Design the near half of a two-part hand grip for the end of a guillotine's lever. Distances are in mm from the grip's front end.

- The lever is a rectangular tube, 19.05 wide x 25.4 high, with 4 mm corner radii. It ends 121 from the front.
- The halves meet on the tube's vertical mid-plane. The tube has 8.3 mm cross holes on its axis at 40 and 109, and the far half holds an M4 nut at each, 11.5 beyond the mid-plane.
- A ring hangs through the tube 6 ahead of the front and must stay free.
- A gloved hand pushes down with up to 400 N and also pulls the lever out lengthwise.
- The tube's cut end must be covered.
- Knocks, damp and dust. 4,000 of this half are made each year.

A shaped, closed-end shell at this volume suits injection moulding, and ABS stands knocks. The half is 129 mm long and 13.5 mm deep from the parting face. The body is 31 mm high, which leaves about 2.5 mm of wall above and below the tube.

Four finger ridges, 6 mm high and 27 mm apart, run along the underside. The last continues to the end and keeps the hand from slipping off. Cores from the inside lighten the ridges so that they don't sink.

Two 8 mm bosses pass through the tube's holes and reach the parting face, where they meet the other half's. They carry the lengthwise pull, and the M4 screws clamp plastic to plastic instead of squeezing the tube. On this half the screw heads sit in round 8 mm recesses.

The tube's bed has 0.1 mm of play above and below, widening toward the parting face for draft. Sideways it has 0.2 mm in each half: it is 9.725 mm deep, and the bosses are as long. In a bed of 9.525 mm, exactly half the tube's width, a tube only 0.1 mm too wide would keep the bosses from meeting and get squeezed. The far half's designer is asked for the same depth; together the halves then take a tube up to 0.4 mm too wide. On a tube of true width the grip can shift 0.2 mm to either side. A 3.8 mm end wall covers the cut tube.

The model, in FreeCAD:

```python
"""Near grip."""

import math

import FreeCAD as App
import Part
from FreeCAD import Vector

CLEAR = {4: 4.5, 5: 5.5, 6: 6.6, 8: 9, 12: 13.5}  # clearance holes
INNER_W = 19.05
INNER_H = 25.4
INNER_R = 4
GRIP_L = 129
GRIP_W = 27
GRIP_H = 31
GRIP_R = 8.5
GRIP_END_R = 70
GRIP_PLAY = 0.1
GRIP_SIDE_PLAY = 0.2  # in each half, so that the bosses meet even round a wide tube
GRIP_MOUTH = math.degrees(math.atan(0.03))  # the tilt of its front end, for draft
BUMPS, BUMP_H, BUMP_L = (43, 70, 97, 124), 6, 22
GRIP_SCREWS = (40, 109)
GRIP_SEAT = 11.5
GRIP_BOSS = 8


def cones(points, r1, r2, height, z=0):
    """Upright cones standing on the parting plane, or at z above it."""
    return [Part.makeCone(r1, r2, height, Vector(x, y, z)) for x, y in points]


def section(x, points, radius):
    """A closed outline across the grip at x, its corners away from the parting rounded."""
    corners = [Vector(x, y, z) for y, z in points]
    edges = []
    last = corners[0]
    for i in range(1, len(corners)):
        corner = corners[i]
        if corner.z > 1:
            back = (corners[i - 1] - corner).normalize()
            ahead = (corners[(i + 1) % len(corners)] - corner).normalize()
            inward = (back + ahead).normalize()
            half_angle = back.getAngle(ahead) / 2
            reach = radius / math.tan(half_angle)
            start = corner + back * reach
            middle = corner + inward * (radius / math.sin(half_angle) - radius)
            end = corner + ahead * reach
            edges.append(Part.LineSegment(last, start).toShape())
            edges.append(Part.Arc(start, middle, end).toShape())
            last = end
        else:
            edges.append(Part.LineSegment(last, corner).toShape())
            last = corner
    edges.append(Part.LineSegment(last, corners[0]).toShape())
    return Part.Wire(edges)


def grip_outside():
    """Half the grip, solid: x along it, y up, z away from the parting."""
    rows = []
    for k in range(31):
        x = k * (GRIP_L + 5) / 30 - 2
        near = min(abs(x - b) for b in BUMPS) if x < BUMPS[-1] else 0
        low = -GRIP_H / 2 - BUMP_H * math.cos(math.pi * min(near / BUMP_L, 0.5)) ** 2
        points = [(low, 0), (GRIP_H / 2, 0), (GRIP_H / 2 - 0.5, GRIP_W / 2), (low + 0.5, GRIP_W / 2)]
        rows.append(section(x, points, GRIP_R))
    body = Part.makeLoft(rows, True, False, False, 8)

    behind_mouth = Part.makeBox(GRIP_L + 20, 100, 100, Vector(0, -50, -50)).rotated(
        Vector(0, 0, 0), Vector(0, 1, 0), GRIP_MOUTH
    )
    centre = Vector(GRIP_L - GRIP_END_R, 0, 0)
    round_end = Part.makeCone(
        GRIP_END_R,
        GRIP_END_R - GRIP_W * math.tan(math.radians(4)),
        GRIP_W,
        centre,
        Vector(0, 0, 1),
        180,
    ).rotated(centre, Vector(0, 0, 1), -90)
    # the straight part, ahead of the round end
    front = Part.makeBox(
        GRIP_L - GRIP_END_R + 10, 2 * GRIP_END_R, GRIP_W, Vector(-10, -GRIP_END_R, 0)
    )
    return body.common(behind_mouth).common(round_end.fuse(front).removeSplitter())


def grip_room():
    """The tube's bed round the screw bosses, and the cores that lighten the finger ridges."""
    end, half = GRIP_L - 3.8, INNER_H / 2 + GRIP_PLAY
    deep = INNER_W / 2 + GRIP_SIDE_PLAY
    points = [(-half - 0.2, 0), (half + 0.2, 0), (half, deep), (-half, deep)]
    beyond_end = Part.makeBox(20, 100, 100, Vector(end, -50, -50)).rotated(
        Vector(end, 0, 0), Vector(0, 1, 0), -math.degrees(math.atan(0.03))
    )
    bed = Part.Face(section(-5, points, INNER_R)).extrude(Vector(end + 10, 0, 0))
    return (
        bed.cut(beyond_end)
        .fuse(cones([(min(x, end - 5.5), -half - 1.2) for x in BUMPS], 4, 2.5, 9))
        .removeSplitter()
        .cut(cones([(x, 0) for x in GRIP_SCREWS], GRIP_BOSS / 2 - 0.2, GRIP_BOSS / 2, deep))
    )


def grip_recesses():
    """The screw holes, under round recesses for the heads."""
    screws = [(x, 0) for x in GRIP_SCREWS]
    height = GRIP_W / 2 - GRIP_SEAT + 1
    seats = cones(screws, 4, 4 + height * math.tan(math.radians(1)), height, GRIP_SEAT)
    holes = cones(screws, CLEAR[4] / 2 - 0.1, CLEAR[4] / 2 + 0.05, GRIP_SEAT)
    return seats[0].multiFuse(seats[1:] + holes)


result = grip_outside().cut(grip_room()).cut(grip_recesses())
Part.show(result)
```
